Thirteen cables enter a robot's base through two connectors on a 4 mm steel panel, then twist ±180° as the robot turns. Please design the piece that holds the bundle still at the base's end, so that no twist reaches the connectors.

Datum: the middle of the panel's inner face, x to the right seen from outside, y up.

- The bundle's axis is square to the panel at (−92, −28).
- Its split clamp is 15 thick, with a 64 bore, an 86 collar and ears 54 either side in x. It seats 116 behind the panel, facing it, on two M4 screws 37.5 from the axis, 35° either side of upright.
- The panel is free from x = 8 to 55, between a connector and a window.
- Panel and bracket go in together through an opening of ±192 by ±77.

Allow 200 N on the bundle in any direction. It's dry inside. We need 150 a year.

The clamp must sit 116 mm behind a panel that has only a narrow free strip, well to one side of the bundle. A Z in one strip of sheet joins the two: a foot on the panel, a web going back, and a shelf under the clamp. S235 sheet, laser-cut and bent twice, needs no tooling at 150 a year.

The foot runs from x = 12 to 42, inside the free strip, on two M4 screws 66 apart. The shelf reaches x = −146, the full length of the clamp's ear. The strip is 90 wide, which covers the 86 collar and leaves 13 on each side of the 64 hole. It spans y = −73 to 17, so it passes the opening.

Thickness is 4 mm. The worst pull slants across the bundle, up to 170 from the foot's screws: 200 N × 170 mm / 216 mm³ = 157 N/mm² across their holes, under the 235 at which the steel yields. It also gives the clamp's M4 threads 4 mm of metal. The inside bends are as round as the sheet is thick.

CAD program (build123d, mm):

```python
"""Harness bracket. Holds the bundle at the base's end of its twist, so that none reaches the inlets.

Origin, x and y are the brief's, and z points out through the panel. The helpers below call +z up and +y the far side."""

import math
from typing import NamedTuple
from build123d import *

NEAR, FAR = SIDES = (-1, 1)
THREAD_PITCH = {3: 0.5, 4: 0.7, 5: 0.8, 6: 1, 8: 1.25, 10: 1.5, 12: 1.75, 16: 2, 20: 2.5}
TAP_DRILL = {3: 2.5, 4: 3.3, 5: 4.2, 6: 5, 8: 6.8, 10: 8.5, 12: 10.2, 16: 14, 20: 17.5}
CLEARANCE = {3: 3.4, 4: 4.5, 5: 5.5, 6: 6.6, 8: 9, 10: 11, 12: 13.5, 16: 17.5, 20: 22}
COUNTERBORE = {6: 11, 8: 15, 10: 18, 12: 20, 16: 26, 20: 33}
COUNTERSINK = 2.24  # ISO 10642 head, times the thread
DRILL_POINT = 140


class Holes(NamedTuple):
    """A pattern on a face whose z points out of the metal. kind: tapped, drilled, reamed, counterbored or countersunk."""

    face: Plane
    points: list
    kind: str
    size: float  # the thread or screw; the diameter if drilled or reamed
    depth: float
    head: float = 0  # depth of the counterbore
    edge: float = 0  # the chamfer at its mouth


def polar(r, angle):
    return r * math.cos(math.radians(angle)), r * math.sin(math.radians(angle))


def level(z, x=0, y=0, way=1):
    """A face that looks up, or down."""
    return Plane((x, y, z), (1, 0, 0), (0, 0, way))


def flank(side, y, x=0, z=0):
    """A face that looks to the near or the far side."""
    return Plane((x, side * y, z), (1, 0, 0), (0, side, 0))


SWING_MOTOR_ANGLE = -45
BRACKET_X, BRACKET_FOOT, BRACKET_DEPTH, BRACKET_W, BRACKET_T = 12, 30, 120, 90, 4  # inside the panel
BRACKET_EYE = (-92, -28)
BRACKET_POINTS = [(BRACKET_X + BRACKET_FOOT - 10, BRACKET_EYE[1] + s * (BRACKET_W / 2 - 12)) for s in SIDES]
FLOOR_Z = 375
GUIDE_BORE_R = 32
GUIDE_COLLAR_R = 43
GUIDE_TOP_Z = FLOOR_Z + 12
GRIP_EAR_END = 54
SADDLE_POINTS = [polar((GUIDE_BORE_R + GUIDE_COLLAR_R) / 2, 90 + s * 35) for s in SIDES]
GUIDE_HOLES = Holes(level(GUIDE_TOP_Z).rotated((0, 0, SWING_MOTOR_ANGLE + 90)), SADDLE_POINTS, "tapped", 4, 7)


def drilled_depth(holes):
    """How deep the drill's full diameter goes."""
    return holes.depth + {"tapped": 2 * THREAD_PITCH.get(holes.size, 0), "reamed": 2}.get(holes.kind, 0)


def drill_size(holes):
    if holes.kind in ("drilled", "reamed"):
        return holes.size - 0.2 * (holes.kind == "reamed")
    return (TAP_DRILL if holes.kind == "tapped" else CLEARANCE)[holes.size]


def cut_holes(*patterns, point=DRILL_POINT):
    """Threads are plain, at their major diameter."""
    for holes in patterns:
        r, end = drill_size(holes) / 2, drilled_depth(holes)
        if holes.kind == "counterbored":
            mouth = [(COUNTERBORE[holes.size] / 2, 0), (COUNTERBORE[holes.size] / 2, -holes.head), (r, -holes.head)]
        elif holes.kind == "countersunk":
            mouth = [(COUNTERSINK * holes.size / 2, 0), (r, r - COUNTERSINK * holes.size / 2)]
        elif holes.kind == "drilled":
            mouth = [(r, 0)]
        else:
            mouth = [(holes.size / 2, 0), (holes.size / 2, -holes.depth), (r, -holes.depth)]
        if holes.edge:
            mouth[:1] = [(mouth[0][0] + holes.edge, 0), (mouth[0][0], -holes.edge)]
        profile = [(0, 1), (mouth[0][0], 1), *mouth, (r, -end), (0, -end - r / math.tan(math.radians(point / 2)))]
        form = Solid.revolve(Face(Wire.make_polygon([(a, 0, b) for a, b in profile])), 360, Axis.Z)
        with Locations(*seats(holes)):
            add(form, mode=Mode.SUBTRACT)


def seats(holes, rise=0):
    """Where a pattern's screws stand, so far above its face."""
    return [holes.face.location * Pos(x, y, rise) for x, y in holes.points]


def bent(plane, path, t, width):
    """A strip along the middle line path, its inside bends as round as it is thick."""
    with BuildSketch(plane, mode=Mode.PRIVATE) as section:
        with BuildLine():
            FilletPolyline(*path, radius=1.5 * t)
        trace(line_width=t)
    extrude(section.sketch, width, dir=plane.z_dir)


BRACKET_TIP = BRACKET_EYE[0] - GRIP_EAR_END
BRACKET_SADDLE_HOLES = Holes(level(BRACKET_T - BRACKET_DEPTH, *BRACKET_EYE), SADDLE_POINTS, "tapped", GUIDE_HOLES.size, BRACKET_T + 2)

web, under = BRACKET_X + BRACKET_T / 2, BRACKET_T / 2 - BRACKET_DEPTH
path = [(BRACKET_X + BRACKET_FOOT, -BRACKET_T / 2), (web, -BRACKET_T / 2), (web, under), (BRACKET_TIP, under)]
with BuildPart() as bracket:
    bent(flank(NEAR, -BRACKET_EYE[1] - BRACKET_W / 2), path, BRACKET_T, BRACKET_W)
    cut_holes(Holes(level(0), BRACKET_POINTS, "drilled", CLEARANCE[4], BRACKET_T + 1))
    cut_holes(Holes(level(BRACKET_T - BRACKET_DEPTH), [BRACKET_EYE], "drilled", 2 * GUIDE_BORE_R, BRACKET_T + 1), BRACKET_SADDLE_HOLES)

result = bracket.part
```
